An ultrasonic converter clamps four piezo rings in a stack, each 30 mm outside, 12 mm inside and 5 mm thick. Your part connects two ring faces of equal polarity to one lead. Between those faces lie two rings and another contact 0.3 mm thick and 30 mm across, which carries the opposite voltage, about 180 V: 10.3 mm in all.

Take the stack's axis as datum. An insulating cup begins 19.3 mm out. The lead has a conductor of about 0.65 mm, carries 0.3 A and comes from above.

The stack is pressed together with 40 MPa and vibrates at 20 kHz, so the faces need even contact, and nothing may break off in years of use. 3,000 a year.

Two full-face leaves and one link between them can be a single strip of foil: laser cut flat, then folded. That saves a soldered joint in a vibrating place. Beryllium copper, 0.3 mm thick, conducts well and resists fatigue like a spring.

Each leaf is a ring, 30 x 12 mm, so the pressure spreads over the whole ceramic face. The leaves lie 10.3 mm apart, face to face, to take the two rings and the contact between them.

The bridge is 5 mm wide and stands 18.3 mm from the axis. That leaves 3 mm of air to the opposite contact. To the cup it leaves 1 mm at the middle of the bridge and 0.8 mm at its two long edges, which lie 18.5 mm out because the bridge is flat. Its bends have a 0.6 mm inside radius, twice the foil's thickness, so they do not start cracks.

A 0.7 mm hole at 16.2 mm radius, in the upper arm of the bridge, takes the lead's conductor. It is hooked through before soldering, and the solder stays off the clamped faces.

CAD program (FreeCAD, mm):

```python
"""Electrode. Two leaves, two piezo rings apart, joined by a bridge that takes the lead."""

import FreeCAD as App
import Part
from FreeCAD import Vector

PIEZO_D = 30
PIEZO_BORE = 12
PIEZO_T = 5
FOIL = 0.3
BRIDGE_R, BRIDGE_W, FOIL_BEND_R = 18.3, 5, 0.6
LAYER = PIEZO_T + FOIL
TAB_HOLE = 0.7
TAB_HOLE_R = 16.2


def ring(outside, bore, height):
    return Part.makeCylinder(outside / 2, height).cut(Part.makeCylinder(bore / 2, height))


def rounded_block(x, z, height, radius):
    """Block from PIEZO_BORE out to x, its two outer edges across the bridge rounded."""
    block = Part.makeBox(x - PIEZO_BORE, BRIDGE_W, height, Vector(PIEZO_BORE, -BRIDGE_W / 2, z))
    edges = [e for e in block.Edges if abs(e.CenterOfMass.x - x) < 1e-6 and abs(e.CenterOfMass.y) < 1e-6]
    return block.makeFillet(radius, edges)


outer = rounded_block(BRIDGE_R, 0, 2 * LAYER + FOIL, FOIL_BEND_R + FOIL)
inner = rounded_block(BRIDGE_R - FOIL, FOIL, 2 * LAYER - FOIL, FOIL_BEND_R)
bridge = outer.cut(inner)

leaf = ring(PIEZO_D, PIEZO_BORE, FOIL)
foil = bridge.multiFuse([leaf, leaf.translated(Vector(0, 0, 2 * LAYER))]).removeSplitter()

# the lead is hooked through before it is soldered
foil = foil.cut(Part.makeCylinder(TAB_HOLE / 2, 1, Vector(TAB_HOLE_R, 0, 2 * LAYER + FOIL - 1)))

result = foil
Part.show(result)
```
